- Closes off the bay round a safety laser scanner, so that dust and fingers coming in by the front opening don't reach the electronics. One per robot, 400 a year.
- Heights are from the base plate's top; y runs back from the scanner's front face.
- Scanner: 80 wide, 80 deep, 94 high. Its beam turns about an axis at y 40 and must see 50 degrees to each side.
- Opening in the front cover: 140 wide, with its top at 83. The cover's inner face leans from y -14 at the bottom to y -10 at the roof's height.
- A bracket 134 wide and 82 high stands across the bay's back at y 80 to 83. It has two spare cable holes, 22 across at height 55, which the scanner's body half covers.
- Base plate threads: M5, 88 to each side, at y 42.
- A bumper rail 12 high runs across in front of the hood's feet, at y -5 to -2.
- An electronics tray passes overhead at 113.
- No load but its own weight and the odd knock.

A hat section does the job in one strip: roof with a rear flap, two walls and two feet, laser cut from 2 mm DC01 and bent five times. Powder coating keeps it from rusting.

The walls stand 142 mm apart inside, just wider than the opening. The feet begin 1 mm behind the scanner's face; the roof, and the walls from height 14 up, begin 5 mm ahead of it, 45 mm ahead of the beam's axis. The beam therefore clears the walls up to atan(71 / 45) = 58 degrees, more than the 50 it needs. The roof's underside is at 96, so it passes 2 mm over the scanner and leaves 15 to the tray.

If the whole hood began at y 1, as its feet do, 11 to 15 mm would stay open between it and the cover, and dust would get round the edge there. Beside the walls so would a finger of 12 mm, which foam alone wouldn't stop. The roof, and the walls from height 14 up, therefore run 6 mm further forward, 2 mm above the bumper rail, to y -5. That leaves 5 to 9 mm, too little for a finger. Against dust, soft foam 10 mm thick and 25 wide is glued round the outside of the walls and roof, standing 10 mm ahead of their front edge and cut out for the rail. The cover then squeezes it by 1 to 5 mm, and it lies outside the beam's 50 degrees.

At 88 mm long the roof reaches back over the bracket to y 83, but a plain one would leave a 14 mm slot above it that dust could pass, and so could a finger of 12 mm. The fifth bend therefore makes a flap at the roof's rear edge, at y 81 to 83, that hangs 12 mm below the roof's underside and leaves 2 mm above the bracket. The flap is 132 mm wide, and a slot 2 mm wide and 5 deep at each end lets it bend free of the walls. Adhesive tape from behind, folded over the roof's edge, closes the gap under the flap, the slots, the 5 mm at each side of the flap, the 4 mm at each side of the bracket and its two spare holes against dust. The feet have 6.6 mm holes for the M5 screws, which take up bending errors.

The model, in CadQuery:

```python
"""Scanner hood. z = 0 is the base plate's top; y = 0 is the screws' line, 42 behind the scanner's front face."""

import math
import cadquery as cq

CLEAR = {3: 3.2, 5: 5.5, 6: 6.6, 8: 9, 10: 11}
RECESS_W = 140
BASE_Z = 33
HOOD_T = 2
HOOD_FOOT = 100
HOOD_SCREW_X = 88
SCANNER_BAY_L, SCANNER_BAY_TOP = 82, 128  # the feet's length, and a height above the floor, as BASE_Z is
NOSE_L, NOSE_Z = 6, 14  # roof and walls run so much further forward than the feet, from this height up; foam is glued round their front edge
FLAP_W, FLAP_Z, FLAP_SLOT = 132, 84, (2, 5)  # the roof's rear flap: width, height of its lower edge, width and depth of the slots at its ends


def two(width, x=0, y=0):
    return [(x - width / 2, y), (x + width / 2, y)]


def bent_section(line, t):
    """Section of a sheet along its middle line, bent at an inside radius of one thickness."""
    points = [cq.Vector(*p) for p in line]
    ways = [(b - a).normalized() for a, b in zip(points, points[1:])]
    lefts = [cq.Vector(-w.y, w.x) for w in ways]
    mitres = [(a + b) * (t / 2 / (1 + a.dot(b))) for a, b in zip(lefts[:1] + lefts, lefts + lefts[-1:])]
    outline = [p - m for p, m in zip(points, mitres)] + [p + m for p, m in zip(points, mitres)][::-1]
    section = cq.Sketch().polygon([(p.x, p.y) for p in outline + outline[:1]])
    for p, m, a, b in zip(points[1:], mitres[1:], ways, ways[1:]):
        inward = m * math.copysign(1, a.cross(b).z)
        section.reset().vertices(cq.NearestToPointSelector((p + inward).toTuple())).fillet(t)
        section.reset().vertices(cq.NearestToPointSelector((p - inward).toTuple())).fillet(2 * t)
    return section.reset()


def hood_line(top):
    wall = RECESS_W / 2 + HOOD_T
    half = [(-HOOD_FOOT, HOOD_T / 2), (-wall, HOOD_T / 2), (-wall, top - BASE_Z + HOOD_T)]
    return half + [(-u, v) for u, v in half[::-1]]


top = SCANNER_BAY_TOP
length = SCANNER_BAY_L
roof_z, flap_y = top - BASE_Z + HOOD_T, (length - HOOD_T) / 2  # the middle of the sheet

hat = (
    cq.Workplane("XZ")
    .workplane(offset=NOSE_L / 2)
    .placeSketch(bent_section(hood_line(top), HOOD_T))
    .extrude((length + NOSE_L) / 2, both=True)
)

# room for the bumper rail
rail = cq.Workplane("XY").box(3 * HOOD_FOOT, 2 * NOSE_L, 2 * NOSE_Z).translate((0, -length / 2 - NOSE_L, 0))
hat = hat.cut(rail)

# the flap and its slots take the place of the roof's rear edge
rear_edge = (
    cq.Workplane("XY")
    .box(FLAP_W + 2 * FLAP_SLOT[0], 2 * FLAP_SLOT[1], 2 * HOOD_T)
    .translate((0, length / 2, roof_z))
)
flap = (
    cq.Workplane("YZ")
    .placeSketch(bent_section([(0, roof_z), (flap_y, roof_z), (flap_y, FLAP_Z)], HOOD_T))
    .extrude(FLAP_W / 2, both=True)
)
hat = hat.cut(rear_edge).union(flap)

screws = cq.Workplane("XY").pushPoints(two(2 * HOOD_SCREW_X)).circle(CLEAR[6] / 2).extrude(2 * HOOD_T, both=True)
hat = hat.cut(screws)

result = hat
```
